Please design the middle body of a servo motor, 89.5 mm long. Datum: its front face and the shaft axis, y up.

It grips a steel stator stack, 73.90 to 73.99 mm across, from 21.5 to 70.5 mm, against 7.16 N m with the body at 90 °C. The stack enters from the front. End shields enter with 73.96 mm spigots, 8.25 mm deep in front and 4.3 mm behind. M4 screws hold them at (21, 35.3) and its quarter turns, with four more behind, for a cap over the rear shield, at (-21, 35.3) and its quarter turns. Four bolt heads, 10 mm across, sit at 45° on a 90 mm circle; stay clear of them and inside 80 x 80 mm.

On top, a 9.8 x 3.8 mm plug passes at x -3.5, 82.5 mm back. M3 screws sit at x ±8.3, 76.5 mm back, for a cover, and at x 5.1, 82.4 mm back, for the earth wire. A 3 mm pin enters at x 0, 68.5 mm back. The cover, 23.5 mm wide and from 65.5 to 87.5 mm back, seals over the plug, the earth screw and the pin with a gasket that runs inside the cover's own two screws. Dusty, wet surroundings; 100,000 a year.

The section is the same all along, so I extrude it in 6061-T6, saw it and bore it. Casting draft would eat the thin corners.

Flats 49 mm wide carry the M4 threads. Between them the corners drop to a 39 mm radius, which leaves 1 mm to the bolt heads and a 2.1 mm wall round the stack.

The stator's seat is bored to 73.8 H7, so the stack is 0.07 to 0.19 mm larger. Warmed to 160 °C the bore grows by 73.8 x 23.5e-6 x 140 = 0.24 mm, and the stack slides in. At 90 °C the loosest fit still keeps about 0.01 mm, so retaining compound backs it up.

The stack stops on a shoulder 0.65 mm high and 3 mm long, left over from the 72.5 mm extruded bore. Both ends are bored to 74 H7 for the spigots. The plug's window is 10.8 x 4.8 mm, 0.5 mm clear all round. The M3 holes go right through the wall, and the cover's two lie outside its gasket, so their screws need sealing thread lock to keep water out.

The part in FreeCAD (millimetres):

```python
"""Housing."""

import math
import FreeCAD as App
import Part
from FreeCAD import Vector

FRAME = 80
FLAT_W = 49
WAIST_R = 39
LUG_R = 2.5
ROOT_R = 1.5
HOUSING_AT = 11.5
REAR_AT = 101
TIE = (21, 35.3)  # shield screws, repeated every quarter turn
CAP_TIE = (-TIE[0], TIE[1])  # cap screws, in the other four lugs
LEAD_IN = 0.5
PITCH = {2: 0.4, 3: 0.5, 4: 0.7}
SEAT_D = 74
HOUSING_L = REAR_AT - HOUSING_AT
EXTRUDED_BORE = 72.5  # what is left of it is the stator's shoulder
STATOR_SEAT_D, STATOR_SHOULDER_L = 73.8, 3
FRONT_SEAT_L = 9
TIE_THREAD = 10.5
WINDOW_PLAY, WINDOW_R = 0.5, 1.25  # round the phase plug, under the power cover
EARTH_AT = 93.9
EARTH_Y = 5.1
PIN_D = 3
PIN_AT = 80
SHEET_T, SHEETS = 0.5, 98
STACK_L = SHEETS * SHEET_T
STACK_AT = 33
STACK_END = STACK_AT + STACK_L
CHEEK_POST = (6.6, 2.2, 8.3)
BOARD_T = 1.6
RING_BOARD_AT = STACK_END + CHEEK_POST[2]
PHASE_Y = -3.5
HEADER = (9.8, 9.5, 4.2)
PHASE_PLUG_T = 3.8
PHASE_PLUG_AT = RING_BOARD_AT + BOARD_T + HEADER[2] / 2
COVER_AT = 88
COVER_SCREW_Y = 8.3


def lean(height, angle):
    return height * math.tan(math.radians(angle))


def quarters(spot):
    x, y = spot
    return [(x, y), (-y, x), (-x, -y), (y, -x)]


def section(*corners):
    """Half section of a round feature from (r, z) corners."""
    points = [Vector(r, 0, z) for r, z in corners]
    return Part.Face(Part.makePolygon(points + points[:1]))


def blind_thread(size, depth):
    """A tapped hole from z = 0 downward, drilled 2 pitches deeper."""
    core, drilled = (size - PITCH[size]) / 2, depth + 2 * PITCH[size]
    profile = section((0, 0), (size / 2, 0), (size / 2, -depth), (core, -depth), (core, -drilled), (0, -drilled - lean(core, 20)))
    return profile.revolve(Vector(0, 0, 0), Vector(0, 0, 1), 360)


def body_outline(length):
    """The square with relieved corners that housing, shields and cap share."""
    wide = Part.makeBox(FRAME, FLAT_W, length, Vector(-FRAME / 2, -FLAT_W / 2, 0))
    tall = Part.makeBox(FLAT_W, FRAME, length, Vector(-FLAT_W / 2, -FRAME / 2, 0))
    body = wide.multiFuse([tall, Part.makeCylinder(WAIST_R, length)]).removeSplitter()

    def upright(shape):
        return [(e, math.hypot(e.CenterOfMass.x, e.CenterOfMass.y)) for e in shape.Edges if e.BoundBox.ZLength > length / 2]

    body = body.makeFillet(LUG_R, [e for e, r in upright(body) if r > FRAME / 2])
    return body.makeFillet(ROOT_R, [e for e, r in upright(body) if r < FRAME / 2])


STATOR_SHOULDER = STACK_END - HOUSING_AT
HOUSING_FRONT_BORE = [(SEAT_D / 2 + LEAD_IN, 0), (SEAT_D / 2, 2 * LEAD_IN), (SEAT_D / 2, FRONT_SEAT_L), (STATOR_SEAT_D / 2, FRONT_SEAT_L + 2 * LEAD_IN),
                      (STATOR_SEAT_D / 2, STATOR_SHOULDER), (EXTRUDED_BORE / 2, STATOR_SHOULDER)]
HOUSING_REAR_BORE = [(SEAT_D / 2 + LEAD_IN, HOUSING_L), (SEAT_D / 2, HOUSING_L - 2 * LEAD_IN),
                     (SEAT_D / 2, STATOR_SHOULDER + STATOR_SHOULDER_L), (EXTRUDED_BORE / 2, STATOR_SHOULDER + STATOR_SHOULDER_L)]
WINDOW = (HEADER[0] + 2 * WINDOW_PLAY, PHASE_PLUG_T + 2 * WINDOW_PLAY)
TOP_THREADS = [(-COVER_SCREW_Y, COVER_AT - HOUSING_AT), (COVER_SCREW_Y, COVER_AT - HOUSING_AT), (EARTH_Y, EARTH_AT - HOUSING_AT)]

housing = body_outline(HOUSING_L)

# spigot seats, and the stator's seat from the front down to its shoulder
bore = section((0, 0), *HOUSING_FRONT_BORE, *HOUSING_REAR_BORE[::-1], (0, HOUSING_L))
housing = housing.cut(bore.revolve(Vector(0, 0, 0), Vector(0, 0, 1), 360))

rear_thread = blind_thread(4, TIE_THREAD)
front_thread = rear_thread.rotated(Vector(0, 0, 0), Vector(1, 0, 0), 180)
threads = [front_thread.translated(Vector(x, y, 0)) for x, y in quarters(TIE)]
threads += [rear_thread.translated(Vector(x, y, HOUSING_L)) for x, y in quarters(TIE) + quarters(CAP_TIE)]
housing = housing.cut(threads)

# window for the phase plug, threads for the cover and the earth screw, and the hole for the stator's pin
depth = FRAME / 8
window = Part.makeBox(WINDOW[0], depth, WINDOW[1],
                      Vector(PHASE_Y - WINDOW[0] / 2, FRAME / 2 - depth, PHASE_PLUG_AT - HOUSING_AT - WINDOW[1] / 2))
window = window.makeFillet(WINDOW_R, [e for e in window.Edges if e.BoundBox.YLength > depth / 2])
holes = [Part.makeCylinder(3 / 2, depth, Vector(x, FRAME / 2, z), Vector(0, -1, 0)) for x, z in TOP_THREADS]
pin_hole = Part.makeCylinder(PIN_D / 2, depth, Vector(0, FRAME / 2, PIN_AT - HOUSING_AT), Vector(0, -1, 0))
housing = housing.cut([window, *holes, pin_hole])

result = housing
Part.show(result)
```
